On the underside of an RF matching unit, two insulating output sleeves stand out from the base plate and reach into a recess in a plasma source; a collar round each one must hold it upright when its end is knocked sideways with 200 N, and carry RF return current to the plate. Measured from the plate's outer face on the sleeve's axis, the sleeve is 28.3 mm across and ends at 67 mm, with a 32 mm shoulder from 0 to 4 mm, and the plate is 5 mm thick with three M4 threads at 120° on a 40 mm circle. The second sleeve and its collar stand 51 mm away, and the recess is 60 mm wide; the air is clean, at 15 to 40 °C, and 600 collars are needed a year.

A sideways knock at 67 mm tries to tip the collar off the plate, so it needs height round the sleeve and a wide foot.

- **Height:** 35 mm leaves 32 mm of sleeve free, and the knock bends it with 200 × 32 = 6,400 N mm.
- **Foot:** it is 48 mm across, which leaves 3 mm to the next collar. The farthest screw sees at most 200 × 67 / 39 = 344 N, or 39 MPa in an M4 thread.
- **Bore:** 28.5 mm guides the sleeve with 0.1 mm all round.
- **Shoulder:** a recess 32.5 mm across and 4.3 mm deep traps the 4 mm shoulder with 0.3 mm of play. The collar therefore seats on the plate, metal to metal, as the return current needs.

The screw heads sit at 25 mm in notches open to the outside, so stock 30 mm screws use the plate's full 5 mm of thread. Three scallops between the screws give the lobed outline. It is milled from aluminium 6061-T6, tumbled and given a conductive conversion coat.

The part in OpenSCAD (millimetres):

```openscad
// Collar.

$fn = 96;

CLEAR = 4.5;
COLLAR_D = 48;
COLLAR_HEIGHT = 35;
COLLAR_SEAT = 25;
COLLAR_PCD = 40;
COLLAR_NOTCH = 8;
SCALLOP_R = 14;
SCALLOP_FLOOR = 19;
SCALLOP_BLEND = 5;
SLEEVE_HOLE = 28.5;
SHOULDER_SEAT = 32.5;
SHOULDER_ROOM = 4.3;
eps = 0.01;

module ring(diameter, count, start = 0) {
    for (i = [0 : count - 1])
        rotate(start + i * 360 / count)
            translate([diameter / 2, 0])
                children();
}

module bore(diameter, bottom, top) {
    translate([0, 0, bottom - eps])
        cylinder(d = diameter, h = top - bottom + 2 * eps);
}

module lobes() {
    offset(r = SCALLOP_BLEND)
        offset(delta = -SCALLOP_BLEND)
            difference() {
                circle(d = COLLAR_D);
                ring(2 * (SCALLOP_FLOOR + SCALLOP_R), 3, 90)
                    circle(r = SCALLOP_R);
            }
}

module notch() {
    hull()
        for (x = [0, COLLAR_NOTCH])
            translate([x, 0])
                circle(d = COLLAR_NOTCH);
}

difference() {
    linear_extrude(COLLAR_HEIGHT)
        lobes();

    translate([0, 0, COLLAR_SEAT])
        linear_extrude(COLLAR_HEIGHT)
            ring(COLLAR_PCD, 3, -90)
                notch();

    bore(SLEEVE_HOLE, 0, COLLAR_HEIGHT);
    bore(SHOULDER_SEAT, 0, SHOULDER_ROOM - eps);
    ring(COLLAR_PCD, 3, -90)
        bore(CLEAR, 0, COLLAR_SEAT);
}
```
